A spherical cage, turning about a level axis, carries a 7.6 t rotor, and this piece closes one of the gaps in its frame. Measured from the cage's centre, two flat faces of that frame bound it, each 25.4 mm inside one of two planes that meet at 45 degrees along a crosswise axis. They reach from radius 1,060 to at least 1,100 mm and can be welded to within 150 mm of that axis. On the third side, at the plane square to the axis through the centre, it meets its twin. The rotor sweeps a radius of 1,050 mm inside, and nothing may stand beyond 1,140. Count on a quarter of the rotor's weight, 19 kN, from any direction. It needn't stop radiation. We need 60 a year.

The piece must stiffen a frame between 1,050 and 1,140 mm of radius, so I make it a part of a sphere: 38.1 mm of S355 plate with an inner radius of 1,060, which leaves 10 mm to the rotor. It is flame-cut, hot-pressed and trimmed.

It spans 82 degrees from the twin's plane toward the crosswise axis. I press it along a line 45 degrees from that plane, near the middle, so no corner stands steeper than 50 degrees in the die. All edges are trimmed along the same line. They therefore lean away from their neighbours and open into weld grooves without a separate bevel.

Since it needn't shield, a three-cornered window with corners of 45 and 55 mm radius takes out over 80 kg. At the window's base about 64 mm of plate is left on each side: for a pull along these strips, 19,000 / (2 × 64 × 38) is about 4 MPa. A push square to the plate bends the band between window and twin, about 400 mm wide and 760 long, as a beam that rests on the frame at both ends: (19,000 × 760 / 4) / (400 × 38² / 6) is about 38 MPa. S355 of this thickness yields at 345, so stiffness counts here, not strength.

The model, in build123d:

```python
"""Lower petal."""

from functools import cache
from math import radians, sin, tan
from build123d import *

IN_2 = 50.8
IN_1_HALF = 38.1
FIT_UP = 0.1                                # root gap of a weld
CAGE_BORE = 1060
RIB_END = 150
RIB_GAP = IN_2 / 2 + FIT_UP                 # the side edges from the two planes that meet at 45 degrees
LUNE = 45
LOWER_PULL = 45
LOWER_WINDOW = (-387, 560, 300)
TURRET_R = 640


def way(frame, *xyz):
    return [round(v, 5) + 0.0 for v in ((frame * Pos(*xyz)).position - frame.position).normalized()]


CUT = Mode.SUBTRACT


def outline(*points):
    """A polygon of corners (x, y) or (x, y, radius)."""
    with BuildSketch(mode=Mode.PRIVATE) as sketch:
        Polygon(*[p[:2] for p in points], align=None)
        for x, y, radius in [p for p in points if len(p) == 3]:
            fillet(sketch.vertices().sort_by_distance((x, y, 0))[0], radius)
    return sketch.sketch


def slab(sketch, z0, z1, at=Location(), mode=Mode.ADD):
    extrude(at * Pos(0, 0, z0) * sketch, amount=z1 - z0, dir=way(at, 0, 0, 1), mode=mode)


def rod(d, z0, z1, *where, mode=Mode.ADD):
    with Locations(*[at * Pos(0, 0, z0) for at in where or [Location()]]):
        Cylinder(d / 2, z1 - z0, align=(Align.CENTER, Align.CENTER, Align.MIN), mode=mode)


def hole(d, z0, z1, *where):
    rod(d, z0, z1, *where, mode=CUT)


def window_corners(window):
    base, apex, half_width = window
    return (base, -half_width, 55), (apex, 0, 45), (base, half_width, 55)


def petal(pull, window, turret_side=0):
    """Half a lune of the cage, pressed along z about the cage's centre; its trimmed edges open into weld grooves."""
    frame, far = Rot(0, -pull, 0), 2 * CAGE_BORE
    with BuildPart(mode=Mode.PRIVATE) as inside:
        Sphere(CAGE_BORE, rotation=(90, 0, -90))
        apex, slope = RIB_GAP / sin(radians(LUNE / 2)), tan(radians(LUNE / 2))
        wedge = outline(*[(s * (z - apex) * slope, z) for s, z in ((-1, RIB_END), (1, RIB_END), (1, far), (-1, far))])
        slab(wedge, FIT_UP, far, frame * Location(Plane.YZ), Mode.INTERSECT)
        if turret_side:
            hole(2 * (TURRET_R + FIT_UP), 0, far, frame * Rot(-turret_side * LUNE / 2, 0, 0))
    with BuildPart() as part:
        add(Solid.extrude(inside.faces().filter_by(GeomType.SPHERE)[0], (0, 0, 200)))
        Sphere(CAGE_BORE + IN_1_HALF, rotation=(90, 0, -90), mode=Mode.INTERSECT)
        slab(outline(*window_corners(window)), 0, far, mode=CUT)
    return part.part


@cache
def make_lower_petal():
    return petal(LOWER_PULL, LOWER_WINDOW)


result = make_lower_petal()
```
